- Connects the cable's folded-back screen to the metal cover of a data plug, and gives a cable tie something to pull against.
- Datum: midway between two 1.5 mm posts under the cover's flat ceiling, 6.0 mm apart; y runs back to the cable. The posts will be riveted over the part.
- Cable: 5 to 9 mm across, lying in a cradle whose bottom is 8.4 mm below the part. The bare screen lies about y 4 to 7 mm.
- The part must touch the screen of any such cable as the cover swings shut.
- Tie: up to 2.5 mm wide, round part and cable between y 8 and 10.6 mm; it must not slip off the end.
- The body's rear opening is 9.8 mm wide.
- Indoors, -40 to +80 °C; 300,000 a year.

A 4 mm range of cable sizes needs a spring, so this is stainless spring strip 301, 0.2 mm thick, stamped and formed in a progressive die.

Two fingers reach down about 7 mm, past the cable's axis. They stand about 4.4 mm apart, so a 5 mm cable spreads each by 0.3 mm and a 9 mm cable by about 2 mm. To give that much, each finger hangs from the side of a 1.3 mm wide arm, which twists. The thickest cables will still set them a little. The finger tips turn outwards so that they slide over the screen.

Behind them a 3.0 mm tongue carries two wings that lie on the cable under the tie. They span about 9 mm and pass the rear opening. The tongue's end hooks upwards to keep the tie on.

Bend radii are 0.8 mm, four thicknesses. The hook, which bends along the grain, has 1.2 mm so that it does not crack.

The part in FreeCAD (millimetres):

```python
"""Earthing plate."""

import math

import FreeCAD as App
import Part
from FreeCAD import Vector

EDGE = 0.3
PLAY = 0.1
POST_X = 3.0
POST_D = 1.5
EARTH_T, EARTH_R, TONGUE_W, TONGUE_L, WING_Y = 0.2, 0.8, 3.0, 10.9, (8.6, 10.8)
WING, HOOK, HOOK_R = [(-35, 2.05), (-40, 1.5)], [(75, 0.25)], 1.2  # a tighter hook would crack along the strip's grain
EARTH_BASE, EARTH_HOLE = (9.4, 3.2), POST_D + PLAY
TWIST_X, FINGER_X, FINGER_Y, FINGER = (2.0, 3.3), 3.7, (4.3, 6.2), [(-80, 0.3), (-38, 4.6), (60, 0.6)]


def symmetric(*half):
    return [*half, *[(-u, *rest) for u, *rest in half[::-1]]]


def flange(start, bends, radius=EARTH_R):
    """The section of one flange of the earthing plate, traced along the strip's middle."""
    u, v, way = start, EARTH_T / 2, 0.0
    path = [(u, v, way)]
    for angle, flat in bends:
        r = math.copysign(radius + EARTH_T / 2, angle)
        # middle and end of the bend, then the end of the flat
        for turn in (angle / 2, angle):
            a = way + math.radians(turn)
            path.append((u + r * (math.sin(a) - math.sin(way)), v + r * (math.cos(way) - math.cos(a)), a))
        u, v, way = path[-1]
        u, v = u + flat * math.cos(way), v + flat * math.sin(way)
        path.append((u, v, way))

    low, high = [
        [Vector(u - side * math.sin(a), 0, v + side * math.cos(a)) for u, v, a in path]
        for side in (-EARTH_T / 2, EARTH_T / 2)
    ]
    section = []
    for i in range(1, len(path), 3):
        section += [Part.Arc(low[i - 1], low[i], low[i + 1]), Part.LineSegment(low[i + 1], low[i + 2])]
    section.append(Part.LineSegment(low[-1], high[-1]))
    for i in range(len(path) - 1, 0, -3):
        section += [Part.LineSegment(high[i], high[i - 1]), Part.Arc(high[i - 1], high[i - 2], high[i - 3])]
    section.append(Part.LineSegment(high[0], low[0]))
    return Part.Face(Part.Wire([curve.toShape() for curve in section]))


def earth_outline(reach):
    """One side of the earthing plate's base, and its arm with the finger laid flat out to reach."""
    (x, y), (inner, outer), (front, rear) = [size / 2 for size in EARTH_BASE], TWIST_X, FINGER_Y
    return [(x, -y, 0.6), (x, y, 0.6), (outer, y, EDGE), (outer, front, EDGE), (reach, front), (reach, rear), (inner, rear, 0.6), (inner, y, 0.2), (TONGUE_W / 2, y, 0.2)]


# a third number rounds that corner
corners = symmetric(*earth_outline(FINGER_X), (TONGUE_W / 2, TONGUE_L))
outline = Part.makePolygon([Vector(*c[:2], 0) for c in [*corners, corners[0]]])
plate = Part.Face(outline).extrude(Vector(0, 0, EARTH_T))
for x in (-POST_X, POST_X):
    plate = plate.cut(Part.makeCylinder(EARTH_HOLE / 2, EARTH_T, Vector(x, 0, 0)))
for u, v, r in (c for c in corners if len(c) == 3):
    corner = Vector(u, v, EARTH_T / 2)
    edge = min(plate.Edges, key=lambda e: e.CenterOfMass.distanceToPoint(corner))
    plate = plate.makeFillet(r, [edge])

# two fingers, two wings that lie on the cable, and a hook that keeps the tie on
flanges = []
for start, bends, (front, rear) in ((FINGER_X, FINGER, FINGER_Y), (TONGUE_W / 2, WING, WING_Y)):
    side = flange(start, bends).translated(Vector(0, front, 0)).extrude(Vector(0, rear - front, 0))
    flanges += [side, side.mirror(Vector(0, 0, 0), Vector(1, 0, 0))]
hook = flange(TONGUE_L, HOOK, HOOK_R).rotated(Vector(0, 0, 0), Vector(0, 0, 1), 90)
hook = hook.translated(Vector(-TONGUE_W / 2, 0, 0)).extrude(Vector(TONGUE_W, 0, 0))
plate = plate.multiFuse([*flanges, hook]).removeSplitter()

result = plate
Part.show(result)
```
